A flat steel plate closes the underside of a robot arm's base. Something must seal the joint between them against dust and coolant splash.

- Plate: x −121 to 150, y ±103, corners of radius 62 (mm, from the arm's vertical axis).
- Opening in the base: 13 mm inside that outline all round.
- Screws: ten M4, at x −55, 15 and 85 with y ±96.5, and at x −114.5 and 143.5 with y ±38.
- A steel ring, 8 mm across and 2 mm high, stands round each screw and sets the gap between plate and base.
- The plate is 2 mm thick and must not bow between screws.
- It is taken off for repairs and put back.
- 400 a year.

The steel rings fix the gap at 2 mm, so the seal only has to fill it with a light, even push. Closed-cell foam does that: 3 mm as cut, it is squeezed by a third. Solid rubber squeezed as far would push hard enough to bow a 2 mm plate between screws.

The gasket covers the whole 13 mm land, from the plate's edge to the opening. The ten holes are 8.2 mm, so the rings drop in without pinching the foam, and 2.4 mm of foam remains on each side of them. It is a flat shape with no features in its thickness, so it is simply cut from sheet.

The part in CadQuery (millimetres):

```python
"""Bottom gasket."""

import cadquery as cq

FOAM_FREE, FOAM_T = 3, 2  # closed-cell foam under flat plates: as cut, and squeezed down to the stop rings
BOTTOM_PLATE = (-121, 150, -103, 103, 62)


def grid(xs, ys):
    return tuple((x, y) for x in xs for y in ys)


def oblong(x0, x1, y0, y1, r):
    """A foam blank: a rectangle with round corners."""
    return (
        cq.Workplane("XY", origin=((x0 + x1) / 2, (y0 + y1) / 2, 0))
        .rect(x1 - x0, y1 - y0)
        .extrude(FOAM_FREE)
        .edges("|Z")
        .fillet(r)
    )


def shrunk(box, by, r=None):
    return box[0] + by, box[1] - by, box[2] + by, box[3] - by, r or box[4] - by


BOTTOM_WINDOW = shrunk(BOTTOM_PLATE, 13)
BASE_BOTTOM_THREADS = grid((-55, 15, 85), (-96.5, 96.5)) + grid((-114.5, 143.5), (-38, 38))

STOP_RING = (5.3, 8, FOAM_T)  # in the foam round each screw

ring_holes = (
    cq.Workplane("XY")
    .pushPoints(BASE_BOTTOM_THREADS)
    .circle((STOP_RING[1] + 0.2) / 2)
    .extrude(FOAM_FREE)
)

result = oblong(*BOTTOM_PLATE).cut(oblong(*BOTTOM_WINDOW)).cut(ring_holes)
```
